Above the machine hood of a forklift a sheet lid of about 22 kg stands on four posts, and each post needs a foot inside the hood: 160 a year. The post ends in an M6 thread 9 mm long, and its axis is 42 mm from the inner face of the hood's upright wall, which is 3 mm sheet. Two of the posts stand upright and two lean by 12°, square to the lid's slope, while the truck shakes them on rough floors.

A quarter of the lid is only about 55 N, but it acts 42 mm out from a thin wall. What matters is to spread it, so the lug is 60 mm wide where it is welded to the sheet and tapers to 30 mm at its tip.

It is laser-cut from 6 mm S235 and tapped M6 for the post. The post's thread passes right through the plate and stands out by 3 mm, so all of the plate's thickness holds. The tip runs 18 mm past the hole's centre, with 10 mm radii so that no sharp corner waits for a hand inside the hood.

The lug is flat, and its welded edge is straight. It can therefore be welded level or leaning by 12° along the wall, and one shape serves all four posts.

The model, in FreeCAD:

```python
"""Lid lug."""

import FreeCAD as App
import Part
from FreeCAD import Vector

SHEET_T = 3
FLOOR_T = 6
HOOD_POSTS = [(x, y) for x in (45, 820) for y in (760, 1220)]

wall = SHEET_T - HOOD_POSTS[0][0]
corners = [(wall, -30), (18, -15), (18, 15), (wall, 30)]
points = [Vector(x, y, 0) for x, y in corners]
outline = Part.Face(Part.makePolygon(points + points[:1]))
lug = outline.extrude(Vector(0, 0, FLOOR_T))

# the two upright edges at the narrow end
tip_edges = [
    e
    for e in lug.Edges
    if abs(e.CenterOfMass.x - 18) < 0.01 and abs(e.CenterOfMass.z - FLOOR_T / 2) < 0.01
]
lug = lug.makeFillet(10, tip_edges)
lug = lug.cut(Part.makeCylinder(6 / 2, FLOOR_T + 2, Vector(0, 0, -1)))

result = lug
Part.show(result)
```
